A flat metal cover closes the motor space in a spraying robot's wrist. Design the seal between the two.

Datum: rear end of the wrist's machined face, on its centre line; x forward, z up.

- Cover: x = 0.3 to 134.7 mm, 89.4 mm high at the rear, 63.4 mm at the front, corners of 13.7 and 12.7 mm radius. The wrist's face is at least as high, but ends at x = 133 mm.
- Opening to be left free: x = 7 to 126 mm, 68 mm high at the rear, 44 mm at the front, corners of 7 mm radius.
- M4 screws pass at x = 20, z = ±39 and at x = 110, z = ±28.
- The cover is 3 mm aluminium and can't press hard between its screws.
- Keeps out paint mist and wiping water; there is no pressure.
- Motor leads and traces of grease inside.
- It must survive several openings.
- 300 a year, plus spares.

With no pressure to hold, a flat ring of soft sheet is enough, and it needs no groove in the casting. I choose 1 mm soft closed-cell NBR sponge, which stands grease and water and springs back after opening. Ketone thinners would swell it, so it counts as a spare part.

The screws squeeze it to 0.8 mm, a fifth of its thickness. Solid rubber would need about 1 MPa for that, or 10 N per mm of the 10 mm wide ring. Between screws 91 mm apart the cover would then bow by 0.3 mm even with its ends held fast, more than the whole squeeze. Soft sponge needs about 0.05 MPa, and the cover bows by less than 0.1 mm. Sponge doesn't stop the screws, so they are turned only until the cover stands 0.8 mm off the face, and thread locker holds them there.

The ring fills the whole land from the opening to the cover's edge, so above, below and behind no rubber stands out where a cloth would catch it. In front, the cover's edge lies 1.6 to 2.1 mm out past the wrist's face, and a ring that followed it would stand out as far. So the ring is cut off straight at x = 132.2 mm, which leaves 6.2 mm of rubber in front of the opening. I ask the cover's designer to cut the cover off at the same line, 2.5 mm shorter. The four 4.5 mm holes lie within the ring and also hold it in place during fitting. At least 2.6 mm of rubber remains on each side of a hole, so it doesn't tear there.

A steel-rule die cuts outline, opening and holes in one stroke. Such a die is cheap enough for a few hundred a year.

The model, in build123d:

```python
"""Side gasket. Its x starts 480 mm behind the brief's datum, and its y is the brief's z. It lies on the wrist's face at z = 0, with the cover above."""

import math
from functools import cache
from typing import NamedTuple
from build123d import *

X, Y, Z, O = Vector(1, 0, 0), Vector(0, 1, 0), Vector(0, 0, 1), Vector(0, 0, 0)
GASKET_T, GASKET_GAP = 1, 0.8
PITCH = {3: 0.5, 4: 0.7, 5: 0.8, 6: 1, 8: 1.25, 10: 1.5, 12: 1.75, 16: 2}
TAP_DRILL = {3: 2.5, 4: 3.3, 5: 4.2, 6: 5, 8: 6.8, 10: 8.5, 12: 10.2, 16: 14}
CLEARANCE = {3: 3.4, 4: 4.5, 5: 5.5, 6: 6.6, 8: 9, 10: 11, 16: 18}
COUNTERBORE = {3: 6, 4: 8, 5: 9.5, 6: 11, 8: 15, 10: 18}
CAP_HEAD = {3: (5.5, 2.5), 4: (7, 3), 5: (8.5, 4), 6: (10, 5), 8: (13, 6), 10: (16, 8), 12: (18, 10), 16: (24, 14)}  # head, key
BUTTON_HEAD = {3: (5.7, 1.65, 2), 4: (7.6, 2.2, 2.5), 5: (9.5, 2.75, 3)}  # head, height, key
CAPTIVE_WASHER = (9, 0.8)  # across, thick: under the head of an M4 cap screw to ISO 10644


def frame(at, way, x=None):
    way = Vector(way)
    across = x or (Y if abs(way.normalized().X) > 0.9 else X)
    return Plane(at, across - way * across.dot(way) / way.dot(way), way)


def grid(xs, ys, zs):
    return [Vector(x, y, z) for x in xs for y in ys for z in zs]


def band(circles, grow=0):
    """The outline wrapped anticlockwise round circles (x, y, r); a negative r is a hollow bend."""
    rounds = [(Vector(x, y), r + grow) for x, y, r in circles]
    runs = []
    for (a, ra), (b, rb) in zip(rounds, rounds[1:] + rounds[:1]):
        out = (b - a).normalized().rotate(Axis.Z, -math.degrees(math.acos((ra - rb) / (b - a).length)))
        runs.append((a + out * ra, b + out * rb))
    edges = []
    for (p, q), (after, _) in zip(runs, runs[1:] + runs[:1]):
        edges += [Edge.make_line(p, q), Edge.make_tangent_arc(q, q - p, after)]
    return Face(Wire(edges))


def rod(at, way, d, length):
    return Solid.make_cylinder(d / 2, length, frame(at, way))


def spun(at, way, points, r=0):
    """A solid of revolution through points (radius, height), from the axis and back to it."""
    face = Face(Wire.make_polygon([(0, 0, points[0][1]), *((a, 0, h) for a, h in points), (0, 0, points[-1][1])]))
    if r:
        face = face.fillet_2d(r, [v for v in face.vertices() if v.X > 0])
    return Solid.revolve(face, 360, Axis.Z).moved(frame(at, way).location)


class Pocket(NamedTuple):
    """A pocket whose outline is wrapped round circles of the plane, which lies at its mouth."""
    plane: Plane
    way: Vector
    circles: list
    depth: float

    def outline(self, grow=0):
        return self.plane * band(self.circles, grow)

    def solids(self):
        return [Solid.extrude(self.outline(), -self.way * self.depth)]


class Holes(NamedTuple):
    """Holes from their mouths. end: point, flat or through. tap: the thread's size, to the depth given as thread."""
    at: list
    way: Vector
    d: float
    depth: float
    end: str = "through"
    tap: int = 0
    thread: float = 0
    pitch: float = 0
    reamed: bool = False

    def from_behind(self):
        return self._replace(at=[Vector(p) - self.way * self.depth for p in self.at], way=-self.way)

    def solids(self):
        r = self.d / 2
        steps = [(r, -self.depth), (r, 0)]
        if self.tap:
            core = [(r, -self.depth), (r, -self.thread)] if self.thread < self.depth else []
            steps = [*core, (self.tap / 2, -self.thread), (self.tap / 2, 0)]
        if self.end == "point":
            steps = [(0.01, -self.depth - 0.6 * r), *steps]
        return [spun(p, self.way, steps) for p in self.at]


class Bolts(NamedTuple):
    """Screws across a joint face: at lies on it, way points to the heads, grip is what they clamp."""
    at: list
    way: Vector
    size: int
    length: float
    grip: float
    kind: str = "ISO4762"

    def on(self, place):
        return self._replace(at=[(place * Pos(p)).position for p in self.at], way=(place * Pos(self.way)).position - place.position)

    def lifted(self, height):
        return [Vector(p) + self.way * height for p in self.at]

    def tapped(self, through=0, under=0):
        pitch = PITCH[self.size]
        thread = through or math.ceil(self.length - self.grip + 1.5 * pitch)
        depth = through or math.ceil(thread + 2 * pitch)
        return Holes(self.lifted(-under), self.way, TAP_DRILL[self.size], depth, "through" if through else "point", self.size, thread, pitch)

    def clear(self, from_face=False, over=0):
        if from_face:
            return Holes(self.lifted(over), -self.way, CLEARANCE[self.size], self.grip - over)
        return Holes(self.lifted(self.grip), self.way, CLEARANCE[self.size], self.grip - over)

    def sunk(self, depth, d=0):
        return Holes(self.lifted(self.grip + depth), self.way, d or COUNTERBORE[self.size], depth, "flat")

    def scallops(self, plane, centre, width, depth):
        """Grooves for the heads, open away from the centre."""
        spots = [plane.to_local_coords(Vector(p)) for p in self.at]
        outs = [p + Vector(p.X - centre[0], p.Y - centre[1]).normalized() * width for p in spots]
        mouth = plane.offset(plane.to_local_coords(self.lifted(self.grip + depth)[0]).Z)
        return [Pocket(mouth, self.way, [(p.X, p.Y, width / 2), (q.X, q.Y, width / 2)], depth) for p, q in zip(spots, outs)]

    def screws(self):
        screw = make_screw(self.kind, self.size, self.length)
        return [frame(p, self.way).location * screw for p in self.lifted(self.grip)]


BODY_X = 480
BODY_FAR = -58
FAR_SIDE = [(602, -19, 13), (602, 19, 13), (BODY_X + 14, 31, 14), (BODY_X + 14, -31, 14)]
MOTOR_WELL = [(599, -15, 7), (599, 15, 7), (494, 27, 7), (494, -27, 7)]
SIDE_COVER_T = 3
SIDE_COVER_BOLTS = Bolts(grid([500], [BODY_FAR], (-39, 39)) + grid([590], [BODY_FAR], (-28, 28)), -Y, 4, 10, SIDE_COVER_T + GASKET_GAP, "ISO7380")


def hexagon(across, z, depth):
    points = [Vector(across / math.sqrt(3), 0, z).rotate(Axis.Z, 60 * k) for k in range(6)]
    return Solid.extrude(Face(Wire.make_polygon(points)), -Z * depth)


@cache
def make_screw(kind, size, length):
    r, tip = size / 2, min(0.12 * size, 0.6)
    if kind in ("ISO4762", "ISO10644"):
        (head, key), top = CAP_HEAD[size], size
        crown = [(r, 0), (head / 2, 0), (head / 2, 0.9 * top), (head / 2 - 0.1 * top, top)]
    elif kind == "ISO7380":
        head, top, key = BUTTON_HEAD[size]
        crown = [(r, 0), (head / 2, 0), (head / 2, 0.15 * top), (0.45 * head, 0.4 * top), (0.21 * head, top)]
    else:
        top, key, crown = 0, size / 2, [(r, 0)]
    with BuildPart() as part:
        add(spun(O, Z, [(r - tip, -length), (r, tip - length), *crown]))
        add(hexagon(key, top, 0.55 * (top or size * 0.8)), mode=Mode.SUBTRACT)
        if kind == "ISO10644":
            add(rod(O, -Z, *CAPTIVE_WASHER))
    return part.part


outline = FAR_SIDE
opening = MOTOR_WELL
bolts = SIDE_COVER_BOLTS
thickness = GASKET_T
front = BODY_X + 132.2  # the ring ends here, just within the wrist's face

with BuildPart() as part:
    with BuildSketch():
        add(band(outline, -0.3))
        with Locations((front, 0)):
            Rectangle(10, 100, align=(Align.MIN, Align.CENTER), mode=Mode.SUBTRACT)
        if opening:
            add(band(opening), mode=Mode.SUBTRACT)
        with Locations(*[(p.X, p.Z) for p in bolts.at]):
            Circle(CLEARANCE[bolts.size] / 2, mode=Mode.SUBTRACT)
    extrude(amount=thickness)

result = part.part
```
